- Ground plate of a bench-top clamping station. It carries two risers and keeps them in line.
- Datum: middle of the top face, x lengthwise. The risers' feet, 168 x 90 mm, are centred at x -184 and x 193.
- From each foot's centre: four M12 screws at x ±68, y ±22, reaching 16.5 mm down; two 8 mm dowels at x ±47, y -14, held firmly in this part, 15 mm deep.
- Clamping lifts the left riser and presses the right one down, with 800 N acting at x -16.
- With the clamp wide open, about 5 kg hangs as far out as x -518.
- It stands unbolted on a flat bench, on a spot of 700 x 160 mm, in a weld shop.
- 100 a year.

The plate has to be stiff, hold threads and stop the station from tipping, so weight is welcome here. Mild steel S235 gives all three cheaply.

A length of bright flat bar, 630 x 140 x 20 mm, is already flat and needs only sawing. It weighs 13.7 kg and resists tipping over its end with 13.7 × 9.81 × 0.315 = 42 N m. The open clamp asks for 5 × 9.81 × 0.203 = 10 N m.

The 20 mm thickness takes the screws' 16.5 mm with room to spare. Bending is slight: at the right foot's edge 800 N × 125 mm = 100 N m, which over 9,333 mm³ is 11 MPa.

All holes go straight through and are made from the top in one set-up, so both risers share one reference. The dowel holes are reamed 0.02 mm under 8 mm, to keep the dowels when a riser is lifted off. The plate is blackened.

The model, in FreeCAD:

```python
"""Base plate. The origin lies in the middle of the underside, so the brief's datum, the top face, is at z = 20."""

import FreeCAD as App
import Part
from FreeCAD import Vector

TIGHT = 0.02
BASE_L, BASE_W, BASE_T = 630, 140, 20
TALL_X = -184
SHORT_X = 193
FOOT_SCREWS = [(x, y) for x in (-68, 68) for y in (-22, 22)]
FOOT_DOWELS = [(-47, -14), (47, -14)]


def bore(points, d, depth):
    """Holes that go down from the points."""
    return [Part.makeCylinder(d / 2, depth, p, Vector(0, 0, -1)) for p in points]


def level(spots, z, x0=0):
    return [Vector(x0 + x, y, z) for x, y in spots]


plate = Part.makeBox(BASE_L, BASE_W, BASE_T, Vector(-BASE_L / 2, -BASE_W / 2, 0))
holes = []
for x in (TALL_X, SHORT_X):
    holes += bore(level(FOOT_SCREWS, BASE_T, x), 12, BASE_T)
    holes += bore(level(FOOT_DOWELS, BASE_T, x), 8 - TIGHT, BASE_T)

result = plate.cut(holes)
Part.show(result)
```
